We need the point where the tether pulls on the vehicle. The tether ends in a 3/8 or 7/16 inch shackle, with a pin of 11 or 13 mm and at least 16 mm between its cheeks. It pulls with up to 1,500 N, mostly aft, but from the side when the vehicle turns.

The lug stands on a flat 316 plate, 10 thick and 38 wide fore and aft. Just behind the plate runs a 25 mm frame tube whose top is level with the plate's underside, and the shackle must swing over it. A connector nut, 30 across flats, sits 45 mm to one side of the lug's middle. Sea water, 20 a year.

The lug is a flat 316 plate, laser cut and welded upright along the fore-and-aft line, so that the usual pull bends it in its strong direction. It is 12 thick, which leaves the narrower shackle 4 mm of play.

The 14 mm hole passes either pin. Its centre stands 25 above the plate, which holds the shackle over the tube. The head is round, with a radius of 15, so 8 mm of steel remains about the hole.

At the foot, 30 long, an aft pull gives 1,500 x 25 / (12 x 30² / 6) = 21 MPa. To the side the shackle cannot swing on its pin. When it stands upright, a side pull acts at its bow, about 45 above the pin, and gives 1,500 x (25 + 45) / (30 x 12² / 6) = 146 MPa, below the 205 MPa at which 316 yields. This pull sets the thickness: a lug 10 thick would bear 210 MPa, just over the yield. The foot leaves 4 mm of the 38 mm plate free at each end for the weld.

CAD program (FreeCAD, mm):

```python
"""Anchor lug, which holds the tether's shackle clear above the frame tube. Drawn lying flat: x runs fore and aft, y up from the plate that it is welded to, and z across."""

import FreeCAD as App
import Part
from FreeCAD import Vector

ANCHOR_T = 12  # for a side pull at the upright shackle's bow
SHACKLE_D = 14
SHACKLE_UP = 25
SHACKLE_R = 15

bottom_left = Vector(-SHACKLE_R, 0, 0)
bottom_right = Vector(SHACKLE_R, 0, 0)
top_right = Vector(SHACKLE_R, SHACKLE_UP, 0)
top_left = Vector(-SHACKLE_R, SHACKLE_UP, 0)
crown = Vector(0, SHACKLE_UP + SHACKLE_R, 0)

outline = Part.Wire([
    Part.LineSegment(bottom_left, bottom_right).toShape(),
    Part.LineSegment(bottom_right, top_right).toShape(),
    Part.Arc(top_right, crown, top_left).toShape(),
    Part.LineSegment(top_left, bottom_left).toShape(),
])
lug = Part.Face(outline).extrude(Vector(0, 0, ANCHOR_T))

hole = Part.makeCylinder(SHACKLE_D / 2, ANCHOR_T + 2, Vector(0, SHACKLE_UP, -1))
lug = lug.cut(hole)

result = lug
Part.show(result)
```
